In a spraying drone's motor, the shaft centres the spinning bell and the propeller hub and passes up to 172 N of lift into the bearings; torque goes straight from bell to hub. Heights start at the lower bearing's underside: 6901 bearings with 12 mm bores and C3 clearance sit at 0 to 6 and 28 to 34 mm, the bell has a 12 mm bore from 34 to 42.5 mm with a recess 16.2 mm wide and 1.5 mm deep above it, and the hub, with a 10 mm bore, lies on the bell from 44 to 51 mm. A standard 12 × 1 mm circlip must fit under the lower bearing, spray and damp reach the shaft, and it turns at up to 4,300 rpm; 1,600 a year.

Damp and spray call for stainless steel, and 303 turns well, so the shaft is turned from bar and passivated. Both bearing journals are cut in one chucking, so that they run true to each other.

The journals are 12.01 mm, a light press in the bearings. Between them the shaft drops to 11.8 mm, so the upper bearing, which goes on from below, is pressed only over the two journals.

In the bell the shaft is 12.04 mm for a firmer press. A 16 mm head lies in the bell's recess, so lift pulls on a solid shoulder and doesn't rely on the press fit. At the other end the circlip, in a groove 11.5 mm across and 1.1 mm wide, hands the lift to the lower bearing. The groove's section sees only 172 / 104 = 1.7 MPa.

Above the head a 9.95 mm spigot centres the hub and ends flush with its top. The whole shaft is 54 mm long.

The model, in FreeCAD:

```python
"""Motor shaft. The lower bearing's underside, from which the brief counts heights, is at z = 52."""

import FreeCAD as App
import Part
from FreeCAD import Vector

HUB_T = 7
SPIGOT_D = 10
BOSS_TOP = 86
BEARING_BORE = 12
BEARING_W = 6
BEARING_Z = (52, 80)
BELL_TOP = 96
SHAFT_END, SHAFT_HEAD, SHAFT_HEAD_T, SHAFT_FIT, SHAFT_PRESS, SHAFT_WAIST, CLIP_GROOVE = 49, 16, 1.5, 0.01, 0.04, 11.8, (11.5, 1.1)
HUB_TOP = BELL_TOP + HUB_T


def turned(profile):
    """The half section through (diameter, z) points, to be revolved about z."""
    points = [Vector(d / 2, 0, z) for d, z in profile]
    return Part.Face(Part.makePolygon(points + points[:1]))


JOURNAL_D, PRESS_D = BEARING_BORE + SHAFT_FIT, BEARING_BORE + SHAFT_PRESS
SHAFT_RELIEF = [(JOURNAL_D, BEARING_Z[0] + BEARING_W), (SHAFT_WAIST, BEARING_Z[0] + BEARING_W + 1), (SHAFT_WAIST, BEARING_Z[1] - 1), (JOURNAL_D, BEARING_Z[1])]
SHAFT_LOWER = [(JOURNAL_D - 1, SHAFT_END), (JOURNAL_D, SHAFT_END + 0.5), *SHAFT_RELIEF, (JOURNAL_D, BOSS_TOP), (PRESS_D, BOSS_TOP + 0.5), (PRESS_D, BELL_TOP - SHAFT_HEAD_T), (SHAFT_HEAD, BELL_TOP - SHAFT_HEAD_T), (SHAFT_HEAD, BELL_TOP - 0.1)]
SHAFT_UPPER = [(SPIGOT_D - 1.05, HUB_TOP), (SPIGOT_D - 0.05, HUB_TOP - 0.5), (SPIGOT_D - 0.05, BELL_TOP - 0.1)]

shaft = turned([(0, SHAFT_END), *SHAFT_LOWER, *SHAFT_UPPER[::-1], (0, HUB_TOP)]).revolve(Vector(0, 0, 0), Vector(0, 0, 1), 360)

# DIN 471 groove
groove_base = Vector(0, 0, BEARING_Z[0] - CLIP_GROOVE[1])
groove = Part.makeCylinder(BEARING_BORE, CLIP_GROOVE[1], groove_base).cut(
    Part.makeCylinder(CLIP_GROOVE[0] / 2, CLIP_GROOVE[1], groove_base)
)

result = shaft.cut(groove)
Part.show(result)
```
